Carry one finger of a gripper, 10.2 mm outward along x; 1,200 a year. Datum: piston axis at the rails' mid-height, closed.

- Channel: 24 wide, z -11 to 10.8, ends at x 60. Lid window above: y ±8.3, from x 16.9.
- Rails: noses 15 apart, 6 high, flanks 30°.
- Wedge, rising 12.6: wings 9.6 wide and 3.9 thick on 3.8 necks, 39° off the piston axis. Square to that slope, from z -10.7, core ends at 7.4, wings start at 11.75.
- Finger plate at z 12.6: M6 at x 23.5 and 43.5 with 10 mm sleeves 2.6 deep; M3 between.
- Outer end: 2 mm seal, four 2.7 studs. Flanks: lip strips, 2.6 wide.
- Cam: 5 wide, top at z -2.4, set from x 33 to 43.8 by an M3 spindle at z -4.7.
- Sensor at x 43.5, z -11.5: 12 wide, 4.5 ahead free of steel.

Overload: 140 Nm.

The guides must be hard and the body tough, so I mill 16MnCr5, case-harden it and grind guides, top and seats.

The body is 47.3 mm long, which gives the 140 Nm a long base. Trapezoid grooves take the rails with 0.03 mm of play. Two 8 mm pockets in each flank hold grease.

The inner end is cut to the wedge's slope, with a T-slot 10 mm wide and 4 mm high behind a 5.2 mm neck. Its ribs are 4 mm thick, but run out at the inner end, so with the jaw open the wedge pulls on about 7 mm of them. That is the part's weak spot.

A 16 mm wide neck rises through the window to the finger plate. Below, a 12 mm hollow keeps steel out of the sensor's field, and a 5.2 mm slot guides the cam. The spindle's hole enters from the outer end, and an M2 thread from below takes a screw to hold it.

CAD program (build123d, mm):

```python
"""Jaw. The origin lies where the piston's axis crosses the rails' middle, with the jaw closed."""

import math
from build123d import *

PISTON_STROKE = 12.6
RAMP = 39
JAW_TRAVEL = round(PISTON_STROKE * math.tan(math.radians(RAMP)), 1)  # the hooks' play takes 0.13 of it
G_EIGHTH = 9.73  # ISO 228 G1/8
THREADS = {2: (0.4, 1.6), 3: (0.5, 2.5), 4: (0.7, 3.3), 5: (0.8, 4.2), 6: (1, 5), G_EIGHTH: (0.907, 8.8)}
DRILL_POINT = 118
GROOVE_DEPTH = 0.75
SCREW_RING_SEAT = (6.1, GROOVE_DEPTH)
LIP_H = 0.75
LIP_BASE_H = 1.1
LIP_GROOVE_W = 2.5
BAR_L = 120
DEPTH = 50
SEAT_D = 10
CHANNEL_W = 24
RAIL_Z, NOSE_Y, NOSE_H, FLANK = 42.5, 7.5, 6, 30
WEDGE_Z = 31.8
JAW_FACE_U = 7.7
HOOK_U = 11.7
HOOK_T, HOOK_W, HOOK_NECK_W = 4, 10, 5.2
JAW_IN, JAW_OUT, JAW_W, JAW_EDGE = 0.5, 47.8, 23.6, 0.8
JAW_LOW_Z, JAW_BACK_Z, JAW_TOP_Z = 31.7, 53, 55.1
JAW_BOSS_IN, JAW_BOSS_OUT, JAW_BOSS_W = 17.2, 49.8, 16
GUIDE_PLAY, GUIDE_ROOT_Y = 0.03, 7.2
GREASE_XS, GREASE_D = (22, 38), 8
JAW_SEAT_DEPTH, JAW_SEAT_EDGE = 2.6, 0.2
FINGER_THREAD, PLATE_THREAD = (6, 10.6, 12.1), (3, 5.2, 6.2)
JAW_LIP_SQUEEZE = 0.25
STRIP_IN, STRIP_LOW_Z = 3, 49  # a strip lies in each flank, between its groove's end and the jaw seal
STRIP_Y = CHANNEL_W / 2 + JAW_LIP_SQUEEZE - LIP_H - LIP_BASE_H
WIPER_TOP_Z = STRIP_LOW_Z + LIP_GROOVE_W
STUD_HOLE_D = 2.5
STUD_HOLE_DEPTH = 3
STUD_LOW_Y, STUD_LOW_Z, STUD_HIGH_Y, STUD_HIGH_Z = 8.7, 34.5, 7.5, 49
SENSOR_X = 43.5
SENSOR_FREE_D, SENSOR_FREE_Z = 12, 35.5  # the jaw keeps three diameters across and three ranges ahead free of steel
SPINDLE_Z = 37.8
SPINDLE_HOLE_D, SPINDLE_HOLE_DEPTH = 3.1, 25.3
LOCK_X = 25.2
LOCK_THREAD = (2, 6.1, 7.1)
CAM_SLOT_W, CAM_SLOT_Z, CAM_OVERTRAVEL = 5.2, 40.4, 0.3
FINGER_X, FINGER_PITCH = 33.5, 20
SIDES = (1, -1)
COS, SIN = math.cos(math.radians(RAMP)), math.sin(math.radians(RAMP))
STUDS = [(j * y, z - RAIL_Z) for y, z in ((STUD_LOW_Y, STUD_LOW_Z), (STUD_HIGH_Y, STUD_HIGH_Z)) for j in SIDES]
FINGER_XS = [FINGER_X - i * FINGER_PITCH / 2 for i in SIDES]
CAM_SLOT_XS = (SENSOR_X - JAW_TRAVEL - CAM_OVERTRAVEL, SENSOR_X + CAM_OVERTRAVEL)
UP = (Align.CENTER, Align.CENTER, Align.MIN)
DOWN = (Align.CENTER, Align.CENTER, Align.MAX)


def mirrored(corners):
    """A right half, and its image across the upright axis."""
    return corners + [(-x, *rest) for x, *rest in reversed(corners)]


def rectangle(x0, y0, x1, y1, r=0):
    return [(x0, y0, r), (x1, y0, r), (x1, y1, r), (x0, y1, r)]


def rail_half_height(y, play=0):
    """Half the height of a rail's nose at y from the channel's middle, with play square to its flanks."""
    return NOSE_H / 2 + (y - NOSE_Y) * math.tan(math.radians(FLANK)) + play / math.cos(math.radians(FLANK))


def guide_section(half_width, root_y, play, low, high):
    """The right side of what slides between the rails, in y and z from the rails' middle."""
    mouth, root = rail_half_height(half_width, play), rail_half_height(root_y, play)
    return [*low, (half_width, -mouth, 0), (root_y, -root, 0), (root_y, root, 0), (half_width, mouth, 0), (half_width, high, 0)]


def blends(corners):
    """For each corner: where its arc begins, its middle, and where it ends."""
    found = []
    for before, (x, y, r), after in zip([corners[-1], *corners], corners, [*corners[1:], corners[0]]):
        p = Vector(x, y)
        a, b = (Vector(*before[:2]) - p).normalized(), (Vector(*after[:2]) - p).normalized()
        half = math.radians(a.get_angle(b)) / 2
        found.append((p + a * r / math.tan(half), p + (a + b).normalized() * (r / math.sin(half) - r), p + b * r / math.tan(half)) if r else (p, None, p))
    return found


def outline(corners):
    """A closed wire through the corners."""
    arcs, edges = blends(corners), []
    for (start, middle, end), following in zip(arcs, [*arcs[1:], arcs[0]]):
        if middle is not None:
            edges.append(Edge.make_three_point_arc(start, middle, end))
        if (following[0] - end).length > 1e-6:
            edges.append(Edge.make_line(end, following[0]))
    return Wire(edges)


def sketch(corners, plane=Plane.XY):
    with BuildSketch(plane) as drawn:
        add(Face(outline([(*corner, 0)[:3] for corner in corners])))
    return drawn.sketch


def level(z):
    return Plane.XY.offset(z)


def on_face(normal, points):
    """Places on a face that looks along normal."""
    return [Plane(point, z_dir=normal).location for point in points]


def bore(d, depth, lead_in=0):
    """A flat-bottomed hole at each current place."""
    Cylinder(d / 2, depth, align=DOWN, mode=Mode.SUBTRACT)
    if lead_in:
        Cone(d / 2, d / 2 + lead_in, lead_in, align=DOWN, mode=Mode.SUBTRACT)


def drill(d, depth):
    point = d / 2 / math.tan(math.radians(DRILL_POINT / 2))
    section = Face(Wire.make_polygon([(0, 0, 0), (d / 2, 0, 0), (d / 2, 0, -depth), (0, 0, -depth - point)]))
    add(Solid.revolve(section, 360, Axis.Z), mode=Mode.SUBTRACT)


def tap(size, thread_depth, drill_depth):
    drill(THREADS[size][1], drill_depth)
    bore(size, thread_depth)


low, strip, back, top = (z - RAIL_Z for z in (JAW_LOW_Z, STRIP_LOW_Z + LIP_GROOVE_W / 2, JAW_BACK_Z, JAW_TOP_Z))
section = guide_section(JAW_W / 2, GUIDE_ROOT_Y, GUIDE_PLAY, [(JAW_W / 2 - JAW_EDGE, low, 0), (JAW_W / 2, low + JAW_EDGE, 0)], back)
ramp = Plane((0, 0, WEDGE_Z - RAIL_Z), x_dir=(0, 1, 0), z_dir=(COS, 0, SIN))
with BuildPart() as jaw:
    extrude(sketch(mirrored(section), Plane.YZ.offset(JAW_IN)), JAW_OUT - JAW_IN, dir=(1, 0, 0))
    extrude(sketch(rectangle(JAW_BOSS_IN, -JAW_BOSS_W / 2, JAW_BOSS_OUT, JAW_BOSS_W / 2), level(WIPER_TOP_Z - RAIL_Z)), JAW_TOP_Z - WIPER_TOP_Z, dir=(0, 0, 1))
    # Slanted end, with the T-slot for the wedge's wing
    with Locations(ramp):
        Box(DEPTH, BAR_L, JAW_FACE_U, align=UP, mode=Mode.SUBTRACT)
        Box(HOOK_NECK_W, BAR_L, HOOK_U, align=UP, mode=Mode.SUBTRACT)
    with Locations(ramp.offset(HOOK_U)):
        Box(HOOK_W, BAR_L, HOOK_T, align=UP, mode=Mode.SUBTRACT)
    # Grease pockets and the strip's groove in each flank, holes for the jaw seal's studs
    for j in SIDES:
        with Locations(*on_face((0, j, 0), [(x, j * JAW_W / 2, 0) for x in GREASE_XS])):
            bore(GREASE_D, JAW_W / 2 - GUIDE_ROOT_Y)
        with BuildSketch(Plane.XZ.offset(j * STRIP_Y)):
            SlotCenterPoint(((STRIP_IN + BAR_L) / 2, strip), (BAR_L, strip), LIP_GROOVE_W)
        extrude(amount=j * JAW_W, mode=Mode.SUBTRACT)
    with Locations(*on_face((1, 0, 0), [(JAW_OUT, y, z) for y, z in STUDS])):
        drill(STUD_HOLE_D, STUD_HOLE_DEPTH)
    with Locations(*[(x, 0, top) for x in FINGER_XS]):
        tap(*FINGER_THREAD)
        bore(SEAT_D, JAW_SEAT_DEPTH, JAW_SEAT_EDGE)
    with Locations((FINGER_X, 0, top)):
        tap(*PLATE_THREAD)
        bore(*SCREW_RING_SEAT)
    # Free room over the sensor; room of the switch cam, its spindle and the lock screw
    with BuildSketch(level(low)):
        SlotCenterPoint((JAW_OUT, 0), (SENSOR_X - JAW_TRAVEL, 0), SENSOR_FREE_D)
    extrude(amount=SENSOR_FREE_Z - JAW_LOW_Z, mode=Mode.SUBTRACT)
    with BuildSketch(level(low)):
        with Locations((sum(CAM_SLOT_XS) / 2, 0)):
            SlotCenterToCenter(CAM_SLOT_XS[1] - CAM_SLOT_XS[0], CAM_SLOT_W)
    extrude(amount=CAM_SLOT_Z - JAW_LOW_Z, mode=Mode.SUBTRACT)
    with Locations(*on_face((1, 0, 0), [(JAW_OUT, 0, SPINDLE_Z - RAIL_Z)])):
        drill(SPINDLE_HOLE_D, SPINDLE_HOLE_DEPTH)
    with Locations(*on_face((0, 0, -1), [(LOCK_X, 0, low)])):
        tap(*LOCK_THREAD)

result = jaw.part
```
